A robot lifts flat sheets with two spring-mounted suction cups, 70 mm across, and one bar joins them to its tool flange. The smallest sheet is 400 x 200 mm, and both cups must land on it with at least 15 mm to spare at the ends. Each cup can pull with 200 N. Its stem slides in a bush that is pressed into the bar, 14 mm outside. The flange follows ISO 9409-1-50-4-M6: four M6 threads on a 50 mm circle, a centring recess of 31.5 mm diameter and 6 mm depth, and a 6 mm dowel standing out by 9 mm on the same circle. The bar counts towards a 20 kg payload, so aim for less than 1.5 kg. One hundred are wanted annually.

Cups 146 mm either side of the centre reach out to 181 mm and leave 19 mm at each end of the smallest sheet.

A straight bar of 6061-T6, 384 x 72 x 16 mm, weighs 1.2 kg. A cup pulls the bar away from the flange, so the screws hold it and not the flange's edge. With 200 N on a cup, the weakest section is 128 mm away, across two of the M6 holes with their counterbores, which leave a section modulus of 2220 mm³: 200 x 128 / 2220 = 11.5 MPa, and 6061-T6 yields at about 240 MPa. Over those 128 mm, the bar bends by 0.08 mm. The thickness also gives each bush 16 mm of seat.

It is milled from flat bar, because the centring spigot stands 4 mm out of one face and has to be true to the two reamed bush seats. The spigot fits the flange's recess and carries sideways loads. The dowel only sets the angle, so its hole is a loose 6.1 mm.

The M6 heads are sunk by 7 mm, and 9 mm of bar remains under them. Four more 6.6 mm holes go through beside the flange.

The model, in build123d:

```python
"""Gripper bar."""

import math
from dataclasses import dataclass, replace
from build123d import *

METRIC = {3: (0.5, 3.4, 6.5, 5.5, 2.5), 4: (0.7, 4.5, 8, 7, 3), 5: (0.8, 5.5, 10, 8.5, 4), 6: (1, 6.6, 11, 10, 5), 8: (1.25, 9, 15, 13, 6),
          10: (1.5, 11, 18, 16, 8), 12: (1.75, 13.5, 20, 18, 10), 16: (2, 17.5, 26, 24, 14), 20: (2.5, 22, 33, 30, 17)}
LEAD = 0.5  # chamfer at the mouth of each seat
SLIP = 0.04  # play of a pilot in its seat


@dataclass(frozen=True)
class Hole:
    """Like holes that open on the plane `at`, whose z points out of the metal."""
    at: Plane
    d: float
    depth: float
    points: tuple = ((0, 0),)
    thread: float = 0  # tapped length; d is then the thread's size
    fit: bool = False  # H7, with a lead-in
    through: bool = False
    above: float = 0  # metal that is cleared over the mouth
    fine: float = 0  # pitch of a fine thread
    ramp: float = 0  # width of a 30 degree lead-in for an O-ring

    def pitch(self):
        return self.fine or METRIC[self.d][0]

    def on(self, plane):
        return replace(self, at=Plane(plane.location * self.at.location))

    def reversed(self):
        """A through hole, seen from its other end."""
        return replace(self, at=flipped(self.at.offset(-self.depth)), points=tuple((x, -y) for x, y in self.points), above=0)

    def mouths(self):
        return [self.at.location * Pos(*p) for p in self.points]


@dataclass(frozen=True)
class Bolts:
    """A screwed joint on the plane `at`, whose z points to the heads."""
    at: Plane
    points: tuple
    size: int
    length: int
    grip: float
    sink: float = 0
    head: str = "ISO4762"

    def on(self, plane):
        return replace(self, at=Plane(plane.location * self.at.location))

    def clear(self, grip=None):
        return Hole(self.at.offset(grip or self.grip), METRIC[self.size][1], grip or self.grip, self.points, through=True, above=self.sink)

    def counterbore(self):
        return Hole(self.at.offset(self.grip + self.sink), METRIC[self.size][2], self.sink, self.points)

    def tapped(self, through=0):
        pitch = METRIC[self.size][0]
        thread = math.ceil(self.length - self.grip + 1.5 * pitch)
        return Hole(self.at, self.size, through or thread + 2 * pitch, self.points, through or thread, through=bool(through))

    def seats(self):
        return [self.at.offset(self.grip).location * Pos(*p) for p in self.points]


def polar(radius, angle, centre=(0, 0)):
    return centre[0] + radius * math.cos(math.radians(angle)), centre[1] + radius * math.sin(math.radians(angle))


def ring(circle, count, start=0):
    return tuple(polar(circle / 2, start + 360 * k / count) for k in range(count))


def grid(xs, ys):
    return tuple((x, y) for x in xs for y in ys)


def both(*values):
    return [s * v for v in values for s in (-1, 1)]


def rectangle(x0, x1, y0, y1, radius=0):
    return [(x0, y0, radius), (x1, y0, radius), (x1, y1, radius), (x0, y1, radius)]


def flipped(plane):
    return Plane(plane.origin, x_dir=plane.x_dir, z_dir=-plane.z_dir)


TOOL_BOLTS = Bolts(Plane.XY, ring(50, 4, 45), 6, 20, 9, 7)
TOOL_DOWEL = Hole(Plane.XY, 6, 8, ((25, 0),), fit=True)
BAR_LENGTH, BAR_WIDTH, BAR_THICK, BAR_SPIGOT, CUP_X = 384, 72, 16, 4, 146
BAR_SPARE_HOLES = Hole(Plane.XY.offset(BAR_THICK), 6.6, BAR_THICK, grid(both(48), both(22)), through=True)
BUSH_SEAT = 14


def runs(points):
    """A closed outline as (start, middle, end) runs; middle is None on a straight. A corner's third value is its radius, or its chamfer if negative."""
    ends = []
    for k, corner in enumerate(points):
        here, size = Vector(*corner[:2]), corner[2] if len(corner) > 2 else 0
        back, on = ((Vector(*points[j % len(points)][:2]) - here).normalized() for j in (k - 1, k + 1))
        half = math.radians(back.get_angle(on)) / 2
        leg = size / math.tan(half) if size > 0 else -size
        middle = here + (back + on).normalized() * size * (1 / math.sin(half) - 1) if size > 0 else None
        ends.append((here + back * leg, middle, here + on * leg))
    joined = [run for a, b in zip(ends, ends[1:] + ends[:1]) for run in (a, (a[2], None, b[0]))]
    return [run for run in joined if (run[0] - run[2]).length > 1e-6]


def outline(points, at=Plane.XY):
    return at * Face(Wire([Edge.make_three_point_arc(a, m, b) if m else Edge.make_line(a, b) for a, m, b in runs(points)]))


def prism(points, z0, z1, at=Plane.XY, mode=Mode.ADD, taper=0):
    """Extrudes an outline from z0 to z1 of a plane."""
    face = at.offset(z0) * (points if isinstance(points, Face) else outline(points))
    way = at.z_dir * math.copysign(1, z1 - z0)
    return extrude(face if face.normal_at().dot(way) > 0 else -face, abs(z1 - z0), taper=taper, mode=mode)


def half_section(profile, at):
    return outline(profile, Plane(at.origin, x_dir=at.x_dir, z_dir=-at.y_dir))


def turned(profile, at=Plane.XY, mode=Mode.ADD):
    """Revolves a profile of (radius, z) about a plane's z."""
    return revolve(half_section(profile, at), Axis(at.origin, at.z_dir), mode=mode)


def drill(*holes):
    """Cuts holes; a thread stands at its major diameter, with the tap drill's hole below it."""
    tools = []
    for h in holes:
        r, lead = h.d / 2, h.ramp or LEAD * h.fit
        wall = [(r + lead, h.above), (r + lead, 0), (r, -lead / math.tan(math.radians(30 if h.ramp else 45)))][not h.above:] if lead else [(r, h.above)]
        if 0 < h.thread < h.depth:
            wall += [(r, -h.thread), (r := r - h.pitch() / 2, -h.thread)]
        tool = Solid.revolve(half_section([(0, h.above), *wall, (r, -h.depth), (0, -h.depth)], Plane.XY), 360, Axis.Z)
        tools += [mouth * tool for mouth in h.mouths()]
    add(tools, mode=Mode.SUBTRACT)


def seat(at, d, depth, **more):
    return Hole(at, d, depth, fit=True, **more)


BAR = rectangle(-BAR_LENGTH / 2, BAR_LENGTH / 2, -BAR_WIDTH / 2, BAR_WIDTH / 2)
BAR_HOLES = [TOOL_BOLTS.clear(), TOOL_BOLTS.counterbore(), BAR_SPARE_HOLES, replace(TOOL_DOWEL, at=Plane.XY.offset(BAR_THICK), d=6.1, depth=BAR_THICK, fit=False, through=True),
             seat(Plane.XY.offset(BAR_THICK), BUSH_SEAT, BAR_THICK, points=grid(both(CUP_X), [0]), through=True)]

with BuildPart() as part:
    prism(BAR, 0, BAR_THICK)
    turned([(0, -BAR_SPIGOT), (15.75 - SLIP / 2, -BAR_SPIGOT, -LEAD), (15.75 - SLIP / 2, 0), (0, 0)])
    drill(*BAR_HOLES)

result = part.part
```
